Two hand screws on a drum stool, one locking the legs and one the seat, need the same finger grip, so 100,000 are made a year. It is fixed for good on a steel stud whose knurled end is 5.4 mm across and 11 mm long, and passes on 2.5 N m of finger torque both ways. On the seat's screw, the underside of the seat runs parallel to the stud, 25 mm from its axis, and fingers must get past.

Casting the head straight onto the stud saves a joining step and lets the knurl carry the torque, so this is a zinc die casting. The hub is 8.5 mm across, about 1.5 mm of metal round the knurl, and 15 mm long, which closes 4 mm over the stud's end.

The wings span 33 mm. Turned toward the seat they leave 25 − 16.5 = 8.5 mm. With fingers pressing 12.5 mm out, 2.5 N m needs 100 N on each wing. At the root of a wing 8.5 mm deep and 3 mm thick, that is 100 × 8.25 / 12.75 = 65 MPa, which zinc bears.

The die parts in the plane of the wings, and the hub's ends are coned by 2° so that they release. The wings' corners have 6 mm radii at the head's free end and 1.5 mm toward the screw, and their edges 0.8 mm, for bare fingers. Tumbling and black chrome finish it.

CAD program (CadQuery, mm):

```python
"""Wing head."""

from math import radians, tan
import cadquery as cq

HEAD_D, HEAD_L = 8.5, 15
HEAD_SPAN, HEAD_WING_AT, HEAD_WING_W, HEAD_WING_T, HEAD_WING_R = 33, 4.5, 8.5, 3, 6
CORNER_R, EDGE_R, HUB_DRAFT = 1.5, 0.8, 2
KNURL_D = 5.4
KNURL_L = 11


def wing_hub(d, length, face):
    """A round hub on a flat face; beyond that face its ends are coned for draft."""
    slope = tan(radians(HUB_DRAFT))
    section = (
        cq.Sketch()
        .polygon([
            (0, 0),
            (face / 2, 0),
            (d / 2, (d - face) / 2 * slope),
            (d / 2, length - d / 2 * slope),
            (0, length),
            (0, 0),
        ])
        .vertices(">X")
        .fillet(EDGE_R / 2)
    )
    return cq.Workplane("YZ").placeSketch(section).revolve(360, (0, 0, 0), (0, 1, 0))


wings = (
    cq.Workplane("XY", origin=(0, 0, HEAD_WING_AT))
    .box(HEAD_SPAN, HEAD_WING_T, HEAD_WING_W, centered=(True, True, False))
    .edges("|Y and >Z").fillet(HEAD_WING_R)
    .edges("|Y and <Z").fillet(CORNER_R)
    .faces("|Y").edges().fillet(EDGE_R)
)

# The edges where the wings meet the hub
junction = cq.selectors.BoxSelector(
    (-HEAD_D / 2 - 1, -HEAD_WING_T, HEAD_WING_AT - 1),
    (HEAD_D / 2 + 1, HEAD_WING_T, HEAD_WING_AT + HEAD_WING_W + 1),
)

head = (
    wings.union(wing_hub(HEAD_D, HEAD_L, KNURL_D))
    .edges(junction).fillet(EDGE_R / 2)
    .cut(cq.Workplane("XY").circle(KNURL_D / 2).extrude(KNURL_L))
)

result = head
```
